- Gives a small walking robot grip on smooth tables. Each foot has one pad at the toe and one at the heel: 4,000 a year.
- It goes on the flat underside of a painted metal sole, 127 mm long and 74 mm wide. Over the last 8 mm at both ends the sole tapers to 38 mm.
- An opening in the sole reaches 22.4 mm from its middle toward the toe and 27.4 mm toward the heel.
- The robot weighs 17 N and may stand on one foot.
- All pads must be equally thick, or the robot leans. Pupils fit and replace them.

Rubber grips a smooth table where painted metal slides. The pad is flat and needed in thousands, so a steel-rule die blanks it from self-adhesive sheet. The sheet sets the thickness, so all four pads match, and pupils only peel and press.

I choose 1 mm. One pad covers about 2,900 mm², so even the whole 17 N is only 0.006 MPa, and a thicker, softer layer would let the robot rock.

The outline follows the sole's end: 74 mm wide, tapering to 38 mm over the last 8 mm. It is symmetrical, so one shape fits toe and heel, left and right. Corners have a 1 mm radius, which makes them slower to peel.

At 41 mm long, the toe pad stops 0.1 mm short of the opening. The heel pad laps it by up to 4.9 mm and has nothing to stick to there. A single die doesn't require this: at 35 mm the same shape stops 1.1 mm short of the opening at the heel and 6.1 mm short at the toe. It still covers about 2,450 mm², so 17 N gives 0.007 MPa. PAD_L must go from 41 to 35 before the die is made.

The part in OpenSCAD (millimetres):

```openscad
// Sole pad.

$fn = 96;

T = 1.5;  // the metal sole's thickness; its bent-up sides take 2 T off each side of SOLE_W, which leaves the flat
SOLE_L = 127;
SOLE_W = 80;
TOE_W = 38;
TOE_CUT = 9;
PAD_L = 41;
PAD_T = 1;
PAD_R = 1;

function both_sides(points) = concat(
    points,
    [for (i = [len(points) - 1 : -1 : 0]) [-points[i][0], points[i][1]]]
);

SOLE_FLAT = SOLE_W / 2 - 2 * T;
LIP_L = SOLE_L - 2 * TOE_CUT;
PAD_EDGE = both_sides([
    [TOE_W / 2, -SOLE_L / 2],
    [SOLE_FLAT, -LIP_L / 2 - 1],
    [SOLE_FLAT, PAD_L - SOLE_L / 2]
]);

module pad() {
    linear_extrude(height = PAD_T)
        offset(r = PAD_R)
            offset(delta = -PAD_R)
                polygon(PAD_EDGE);
}

pad();
```
